A robot's tool shaft is turned by a spline nut, and the nut by a toothed belt. Your part is the wheel on the nut.

Datum: the end face of the nut's nose, z = 0, pointing up. The nose is 36 mm across, with six M4 threads, 7.5 mm long, on a 30 mm circle. The 16 mm shaft slides through the middle. Below, standing screw heads reach up to z = −6. Above, another drive's screws turn at z = +19. All of it sits in a tube of 92 mm bore.

The belt is HTD 5M, 12 mm wide, and runs from z = −3 to z = +9. Its back stands 1.7 mm above the tooth tips. The motor pulley has 18 teeth and flanges, and the ratio must be 3:1. Peak torque is 12 N m, in both directions, at up to 116 rpm. The tool's angle depends on this drive, so play counts. Quantity: 600 a year.

Three to one from 18 teeth makes 54. With a 5 mm pitch the tips lie on 84.8 mm, and the belt's back clears the tube by 1.9 mm. Flanges would use up that gap, and the motor pulley already guides the belt, so this one has none.

The toothed face is 14 mm wide, from z = −4 to z = +10, which gives the belt 1 mm on each side. Its underside stays 2 mm above the standing screws. A 36 mm recess, 4 mm deep, centres the pulley on the nose. Six M4 screws clamp the 10 mm web; 12 N m on their 15 mm radius is 133 N each, which friction holds. Their heads end at z = +14, below the other drive. The 17.5 mm bore clears the shaft.

I turn it from 6061-T6 and mill the teeth. The gaps match the belt's 3.05 mm tooth, which removes play on reversal, and their edges are rounded by 0.45 mm to spare the belt.

The part in build123d (millimetres):

```python
"""Roll pulley."""

import math
from typing import NamedTuple
from build123d import *

class Holes(NamedTuple):
    """A pattern of like holes that go into the face on a plane."""

    plane: Plane
    points: list
    d: float
    depth: float
    thread: float = 0  # length of thread; 0 is a plain hole
    through: bool = False
    sink: float = 0  # diameter of a 90 degree countersink


def top(z, x=0):
    return Plane((x, 0, z), x_dir=(1, 0, 0), z_dir=(0, 0, 1))


def polar(radius, angle):
    return radius * math.cos(math.radians(angle)), radius * math.sin(math.radians(angle))


def circle_of(diameter, count, start=0):
    return [polar(diameter / 2, start + 360 * k / count) for k in range(count)]


def lean(height, angle):
    return height * math.tan(math.radians(angle))


PITCH = {2: 0.4, 3: 0.5, 4: 0.7, 5: 0.8, 6: 1, 8: 1.25, 10: 1.5, 32: 1.5}
CLEAR = {2: 2.4, 3: 3.4, 4: 4.5, 5: 5.5, 6: 6.6, 8: 9, 10: 11}
DRILL_POINT = 140
LEAD_IN = 0.5
NUT_NOSE = 36
SPLINE_NUT_CIRCLE = 30
BELT_PITCH = 5
PITCH_LINE = 0.57
TOOTH_WIDTH = 3.05
GROOVE_DEPTH = 2.16
GROOVE_FLARE = 7
GROOVE_EDGE = 0.45
ROLL_TEETH = (18, 54)
PULLEY_FACE, PULLEY_RECESS, PULLEY_BORE = 14, 4, 17.5


def pitch_radius(teeth):
    return teeth * BELT_PITCH / (2 * math.pi)


def tip_radius(teeth):
    return pitch_radius(teeth) - PITCH_LINE


ROLL_PULLEY_WEB = PULLEY_FACE - PULLEY_RECESS
ROLL_PULLEY_HOLES = Holes(top(ROLL_PULLEY_WEB), circle_of(SPLINE_NUT_CIRCLE, 6), CLEAR[4], ROLL_PULLEY_WEB, through=True)


def turned(profile):
    """The solid that an (r, z) outline sweeps about z."""
    with BuildPart(mode=Mode.PRIVATE) as body:
        with BuildSketch(Plane.XZ):
            Polygon(*profile, align=None)
        revolve(axis=Axis.Z)
    return body.part


def drill(*patterns):
    """Cuts hole patterns: threads at their major diameter, blind holes with the drill's point."""
    for holes in patterns:
        r = holes.d / 2
        core = r - PITCH[holes.d] / 2 if 0 < holes.thread < holes.depth else r
        profile = [(0, 0), (holes.sink / 2, 0), (r, r - holes.sink / 2)] if holes.sink else [(0, 0), (r, 0)]
        if core < r:
            profile += [(r, -holes.thread), (core, -holes.thread)]
        point = 0 if holes.through else lean(core, 90 - DRILL_POINT / 2)
        tool = turned(profile + [(core, -holes.depth), (0, -holes.depth - point)])
        with Locations(*places(holes)):
            add(tool, mode=Mode.SUBTRACT)


def places(holes, grip=0.0):
    """Where the screws of a pattern bear, with so much between head and tapped face."""
    return [holes.plane.location * Pos(x, y, grip) for x, y in holes.points]


def groove_side(teeth):
    """One side of the tooth gap on +x: where its root's arc, its flank and its tip's arc end."""
    tip, root = tip_radius(teeth), TOOTH_WIDTH / 2
    along, across = Vector(polar(1, GROOVE_FLARE)), Vector(polar(1, GROOVE_FLARE + 90))
    start = Vector(tip - GROOVE_DEPTH + root, 0) + across * root
    beside = start + across * GROOVE_EDGE
    flank = along * (math.sqrt((tip - GROOVE_EDGE) ** 2 - beside.dot(across) ** 2) - beside.dot(along))
    return [(point.X, point.Y) for point in (start, start + flank, (beside + flank).normalized() * tip)]


def grooves(teeth, phase=0.0):
    """The tooth gaps of an HTD 5M pulley: round root, flared flanks and rounded tips."""
    tip, (root, flank, land) = tip_radius(teeth), groove_side(teeth)
    with BuildSketch(mode=Mode.PRIVATE) as gap:
        with BuildLine():
            Line(root, flank)
            RadiusArc(flank, land, -GROOVE_EDGE)
            Line(land, (tip + GROOVE_DEPTH, 0))
            mirror(about=Plane.XZ)
            ThreePointArc(root, (tip - GROOVE_DEPTH, 0), (root[0], -root[1]))
        make_face()
    with BuildSketch(mode=Mode.PRIVATE) as gaps:
        with PolarLocations(0, teeth, phase):
            add(gap.sketch)
    return gaps.sketch


def stepped(*steps):
    """The outside of stacked (diameter, z0, z1) steps, with both ends chamfered."""
    line = [point for d, z0, z1 in steps for point in ((d / 2, z0), (d / 2, z1))]
    (r0, z0), (r1, z1) = line[0], line[-1]
    return [(r0 - LEAD_IN, z0), (r0, z0 + LEAD_IN), *line[1:-1], (r1, z1 - LEAD_IN), (r1 - LEAD_IN, z1)]


def recess_line(diameter, mouth, floor, hole, end):
    """The inside of a chamfered recess and the hole in its floor."""
    way = math.copysign(LEAD_IN, floor - mouth)
    return [(diameter / 2 + LEAD_IN, mouth), (diameter / 2, mouth + way), (diameter / 2, floor), (hole / 2, floor), (hole / 2, end)]


ROLL_PULLEY_OUTSIDE = stepped((2 * tip_radius(ROLL_TEETH[1]), -PULLEY_RECESS, ROLL_PULLEY_WEB))


def pulley_inside(web):
    return recess_line(NUT_NOSE, -PULLEY_RECESS, 0, PULLEY_BORE, web)


outside = ROLL_PULLEY_OUTSIDE
teeth = ROLL_TEETH[1]
holes = ROLL_PULLEY_HOLES

with BuildPart() as pulley:
    add(turned(outside + pulley_inside(holes.depth)[::-1]))
    extrude(holes.plane * grooves(teeth), -PULLEY_FACE, mode=Mode.SUBTRACT)
    drill(holes)

result = pulley.part
```
